- Surrounds the battery opening at the rear of an outdoor robot: hides the cut edge of the shell and guides a drawer in.
- Datum: centre line, at the level of the bay's floor.
- The shell is formed plastic with an opening 173 mm wide that reaches 76 mm up. Its outer face leans out by 1.5 degrees upward, is crowned to about 2,400 mm sideways, and turns under in a 24 mm radius that ends 6 mm below the datum.
- The drawer's door is 165 mm wide at the outer face, reaches 69 mm up, lies flush with the shell and slides straight out. Nothing may cross its path at the bottom.
- Loads: knocks from a 7 kg drawer put in by hand.
- Sun, rain and road dirt.
- Yearly need: 300.

The shell's face curves two ways and rolls under at the bottom, so a flat cut frame wouldn't lie on it. I mould the frame in ASA, which keeps its colour and toughness in sunlight. Its back follows the shell with 0.1 mm for adhesive.

It's an arch, open at the bottom so that the drawer leaves freely. Outside it's about 194 mm wide and 83 mm high, and it stands 3 mm proud of the shell. The legs are some 12 mm wide: about 10 mm lie on the shell for the bond, and 2 mm reach in past the cut edge and hide it. At the top 5.5 mm reach in.

The door keeps about 2 mm of gap a side and 1.5 mm above. The inner faces open outward by 1 degree, which serves as mould draft and leads the drawer in. A 1.6 mm bevel along the edges of the outer face catches a drawer that's offered up askew, and leaves no sharp rim to be knocked.

The part in build123d (millimetres):

```python
"""Hatch frame. Its inner bevel leads the drawer between the chassis sides.

Drawn in the robot's frame: x runs to the rear from midway between the axles, z up from the ground. The bay's floor, the brief's datum, lies at z = 98.
"""

import functools
import math
from build123d import *

FLOOR_Z = 92
BODY_X, BODY_A, BODY_B = -3, 347, 264
SIDE_R, END_R, CORNER_R = 6000, 2400, 88
WALL = 3
DRAFT = 1.5
LOWER_TOP = 296
LOWER_INSET = 3.5
BILGE_R = 24
HATCH_Y = 84
HATCH_TOP = 168
HATCH_FRAME = 13.5
LOCK_X = 336
STEEL = 3
CHASSIS_Z = FLOOR_Z + WALL
BAY_Z = CHASSIS_Z + STEEL
DRAWER_X1 = 307


def outline(corners):
    """A polygon of (x, y) or (x, y, edge): a positive edge is a chamfer, a negative one a radius."""
    with BuildSketch(mode=Mode.PRIVATE) as shape:
        with BuildLine():
            Polyline([c[:2] for c in corners], close=True)
        make_face()
        for x, y, edge in (c for c in corners if len(c) > 2):
            corner = shape.vertices().sort_by_distance((x, y, 0))[0]
            chamfer(corner, edge) if edge > 0 else fillet(corner, -edge)
    face = shape.sketch.face()
    return face if face.normal_at().Z > 0 else -face


@functools.cache
def plan(inset, flare=0):
    a, b, side, end, corner = (size - inset for size in (BODY_A + flare / 2, BODY_B, SIDE_R, END_R, CORNER_R))
    x, y, middle = a, b, BODY_X + flare / 2
    for _ in range(8):
        x = a - end + math.sqrt(end ** 2 - y ** 2)
        y = b - side + math.sqrt(side ** 2 - x ** 2)
    with BuildSketch(mode=Mode.PRIVATE) as shape:
        with BuildLine():
            for s in (1, -1):
                ThreePointArc((middle + s * x, -s * y), (middle + s * a, 0), (middle + s * x, s * y))
                ThreePointArc((middle + s * x, s * y), (middle, s * b), (middle - s * x, s * y))
        make_face()
        fillet(shape.vertices(), corner)
    return shape.sketch.face()


def level(z, inset, flare=0):
    return Pos(0, 0, z) * plan(inset, flare)


def lean(height, degrees):
    return height * math.tan(math.radians(degrees))


@functools.cache
def lower_hull(wall):
    with BuildPart() as form:
        loft([level(z, LOWER_INSET + wall + lean(LOWER_TOP - z, DRAFT)) for z in (FLOOR_Z + wall, LOWER_TOP + 16)], ruled=True)
        fillet(form.faces().sort_by(Axis.Z)[0].edges(), BILGE_R - wall)
    return form.part


def window(u0, u1, v0, v1, r):
    return outline([(u0, v0, -r), (u1, v0, -r), (u1, v1, -r), (u0, v1, -r)])


def rearward(face, x0, x1, draft=1, mode=Mode.ADD):
    """A face of the rear view, drawn from x0 to x1 and narrowing by the draft."""
    extrude(Plane.YZ.offset(x0) * (face if x1 > x0 else -face), abs(x1 - x0), taper=draft, mode=mode)


outer, inner, y, far = lower_hull(-3), lower_hull(-0.1), HATCH_Y + HATCH_FRAME, LOCK_X + 8
with BuildPart() as frame:
    rearward(outline([(-y, BAY_Z), (y, BAY_Z), (y, HATCH_TOP + HATCH_FRAME, -9), (-y, HATCH_TOP + HATCH_FRAME, -9)]), DRAWER_X1, far)
    add(outer, mode=Mode.INTERSECT)
    rearward(window(-HATCH_Y, HATCH_Y, 60, HATCH_TOP, 5), DRAWER_X1, far, -1, Mode.SUBTRACT)
    skin = outer.shell()
    chamfer([e for e in frame.edges() if skin.distance_to(e @ 0.5) < 0.01 and (e @ 0.5).Z > BAY_Z + 2], 1.6)
    add(inner, mode=Mode.SUBTRACT)

result = frame.part
```
